Four encoder cables and one trunk meet on a small circuit board at the back of a robot's turntable, and the board needs a dust- and splash-proof home (IP54). Take the centre of the turntable's four M5 threads as datum; they form a rectangle 44 mm wide and 28 mm high on a vertical face. The board is 84 x 50 mm, parallel to that face, with M3 holes at 75 x 41 mm. Its sockets and a battery holder face outwards for service, and plugs need about 26 mm beyond the 10 mm sockets. Cables arrive from the front over the turntable's deck, 28 mm above the datum, through five M12 x 1.5 glands, 14 mm across flats. The turntable swings at 180°/s past a fixed connector box, which begins 102 mm behind the face and whose top lies 57 mm below the datum. Make 300 a year.

I make it a deep tray, open to the rear, so that a fitter reaches battery and plugs by removing one lid. It is an A356 sand casting: bosses, thick gland wall and thin sides come in one piece, without mould costs that 300 a year can't repay.

The front wall is 7 mm to give the gland threads length; the sides are 4 mm. The five glands sit in a row 40 mm above the datum, over the deck, at 18 mm pitch so that their hexagons clear each other. With the board below them, the outline comes to 112 x 86 mm. The bottom ends 30 mm under the datum, clear of the fixed box. Four bosses hold the board 18 mm off the mounting face, above the M5 screw heads. A depth of 71 mm leaves room for the plugs. The rim is milled flat for a gasket.

The part in build123d (millimetres):

```python
"""Encoder box, drawn in its place on the robot: x points to the rear, z up, and the origin is on the turntable's axis at floor level.
The datum, the centre of the four M5 threads, lies at (176, 0, 220)."""

from functools import cache
from typing import NamedTuple
from build123d import *

STOCK, DRAFT = 2.5, 1.2  # on castings
PITCH = {3: 0.5, 4: 0.7, 5: 0.8, 6: 1, 8: 1.25, 10: 1.5, 12: 1.75}
CLEARANCE = {3: 3.4, 4: 4.5, 5: 5.5, 6: 6.6, 8: 9, 10: 11, 12: 13.5}
REAR = (1, 0, 0)
FRONT = (-1, 0, 0)


def corners(across, high, centre=(0, 0)):
    return [(centre[0] + i * across / 2, centre[1] + j * high / 2) for i, j in ((1, 1), (-1, 1), (-1, -1), (1, -1))]


def in_space(spot, out, level):
    """A spot (x, y), (x, z) or (y, z) on the face that looks along out."""
    point = list(spot)
    point.insert([abs(c) for c in out].index(1), level)
    return Vector(point)


class Holes(NamedTuple):
    """Like holes in one face. kind: drilled, tapped, tapped through, reamed, bored, milled, faced, groove or lead-in."""
    kind: str
    d: float
    depth: float
    out: tuple  # the way the face looks
    level: float  # the face's coordinate along that axis
    spots: list = [(0, 0)]
    lead: float = 0  # lead-in chamfer
    pitch: float = 0  # of a fine thread
    frame: Location = Location()  # of a slanted face
    wide: float = 0  # of a ring groove, whose d is its middle

    def way(self):
        return (Rot(*self.frame.orientation) * Pos(*self.out)).position

    def mouths(self, lift=0):
        return [(self.frame * Pos(in_space(s, self.out, self.level))).position + self.way() * lift for s in self.spots]

    def places(self, lift=0):
        return [Plane(p, z_dir=self.way()).location for p in self.mouths(lift)]

    def thread(self):
        """Pitch, tap drill and the depth to drill."""
        pitch = self.pitch or PITCH[self.d]
        return pitch, round(self.d - pitch + 0.001, 1) if self.d != 12 or self.pitch else 10.2, self.depth + 3 * pitch


def faced(d, out, level, spots=((0, 0),), stock=STOCK + 1):
    """A round face, cut down to level."""
    return Holes("faced", d, stock, out, level + stock * sum(out), list(spots))


BOX_PAD_X = 176
ENCODER_BOX_SCREWS = corners(44, 28, (0, 220))
CASE_REAR = 247
CASE_WIDE = 112
CASE_HIGH = 86
CASE_Z = 233
CASE_WALL = 4
CASE_END = 7
BOARD_X = 194
BOARD_WIDE = 84
BOARD_HIGH = 50
BOARD_Z = 224
BOARD_SCREWS = corners(BOARD_WIDE - 9, BOARD_HIGH - 9, (0, BOARD_Z))
LID_SCREWS = corners(CASE_WIDE - 14, CASE_HIGH - 14, (0, CASE_Z))
GLAND_Y, GLAND_Z = (-36, -18, 0, 18, 36), 260  # signal trunk, then the encoders of J4, J3, J2 and J1
CASE_END_FACE = faced(150, FRONT, BOX_PAD_X, [(0, CASE_Z)])
CASE_END_HOLES = Holes("drilled", CLEARANCE[5], CASE_END, FRONT, BOX_PAD_X, ENCODER_BOX_SCREWS)
CASE_GLAND_TAPS = Holes("tapped through", 12, CASE_END, FRONT, BOX_PAD_X, [(y, GLAND_Z) for y in GLAND_Y], pitch=1.5)
CASE_RIM = faced(150, REAR, CASE_REAR, [(0, CASE_Z)])
CASE_LID_TAPS = Holes("tapped", 4, 10, REAR, CASE_REAR, LID_SCREWS)
CASE_BOARD_TAPS = Holes("tapped", 3, 8, REAR, BOARD_X, BOARD_SCREWS)


def machine(*features):
    """Cuts holes, bores and faces into the part that is being built."""
    cutters = []
    for holes in features:
        r = holes.d / 2
        profile = [(0, 0), *([(r + holes.lead, 0), (r, -holes.lead)] if holes.lead else [(r, 0)]), (r, -holes.depth)]
        if holes.kind == "tapped":
            _, core, drilled = holes.thread()
            profile += [(core / 2, -holes.depth), (core / 2, -drilled)]
        profile = corners(holes.wide, holes.depth, (r, -holes.depth / 2)) if holes.kind == "groove" else list(dict.fromkeys([*profile, (0, profile[-1][1])]))
        cutter = Solid.revolve(Face(Wire.make_polygon([(x, 0, z) for x, z in profile])), 360, Axis.Z)
        cutters += [cutter.moved(place) for place in holes.places()]
    add(cutters, mode=Mode.SUBTRACT)


def drafted(sketch, out, start, end, edge=0, draft=DRAFT, mode=Mode.ADD):
    """Draws a sketch along an axis from start to end; it narrows by the draft, and its far edge is rounded."""
    plane = {0: Plane.YZ.offset(start), 1: Plane.XZ.offset(-start), 2: Plane.XY.offset(start)}[[abs(c) for c in out].index(1)]
    solids, way = [], (0, 0, abs(end - start))
    for face in sketch.faces():
        face = face if face.normal_at().Z > 0 else -face
        solid = Solid.extrude_taper(face, way, draft) if draft else Solid.extrude(face, way)
        if edge:
            solid = solid.fillet(edge, max(solid.faces(), key=lambda f: abs(f.center().Z)).edges())
        solids.append(plane * (solid if solid.center().Z * sum(plane.z_dir) * (end - start) > 0 else solid.mirror(Plane.XY)))
    if mode != Mode.PRIVATE:
        add(solids, mode=mode)
    return solids[0]


def rounded(points, radius):
    """A polygon with rounded corners; radius is one number, or one for each corner."""
    with BuildSketch(mode=Mode.PRIVATE) as sketch:
        with BuildLine():
            Polyline(*points, close=True)
        make_face()
        for point, r in zip(points, radius if isinstance(radius, tuple) else [radius] * len(points)):
            if r:
                fillet(sketch.vertices().sort_by_distance((*point, 0))[0], r)
    return sketch.sketch_local


def pad(wide, high, radius, centre=(0, 0)):
    return rounded(corners(wide, high, centre), radius)


def discs(radius, *centres):
    with BuildSketch(mode=Mode.PRIVATE) as sketch:
        with Locations(*(centres or [(0, 0)])):
            Circle(radius)
    return sketch.sketch_local


@cache
def encoder_box_pattern():
    with BuildPart() as box:
        drafted(pad(CASE_WIDE, CASE_HIGH, 6, (0, CASE_Z)), REAR, CASE_REAR + STOCK, BOX_PAD_X - STOCK)
    return box.part


@cache
def encoder_box_core():
    with BuildPart() as core:
        drafted(pad(CASE_WIDE - 2 * CASE_WALL, CASE_HIGH - 2 * CASE_WALL, 5, (0, CASE_Z)), REAR, CASE_REAR + STOCK, BOX_PAD_X + CASE_END, 2)
        drafted(discs(6.5, *LID_SCREWS), REAR, CASE_REAR - 30, CASE_REAR + STOCK, draft=0, mode=Mode.SUBTRACT)
        drafted(discs(5, *BOARD_SCREWS), REAR, BOX_PAD_X + CASE_END - 1, BOARD_X, draft=4, mode=Mode.SUBTRACT)
    return core.part


with BuildPart() as box:
    add(encoder_box_pattern())
    add(encoder_box_core(), mode=Mode.SUBTRACT)
    machine(CASE_END_FACE, CASE_END_HOLES, CASE_GLAND_TAPS, CASE_RIM, CASE_LID_TAPS, CASE_BOARD_TAPS)

result = box.part
```
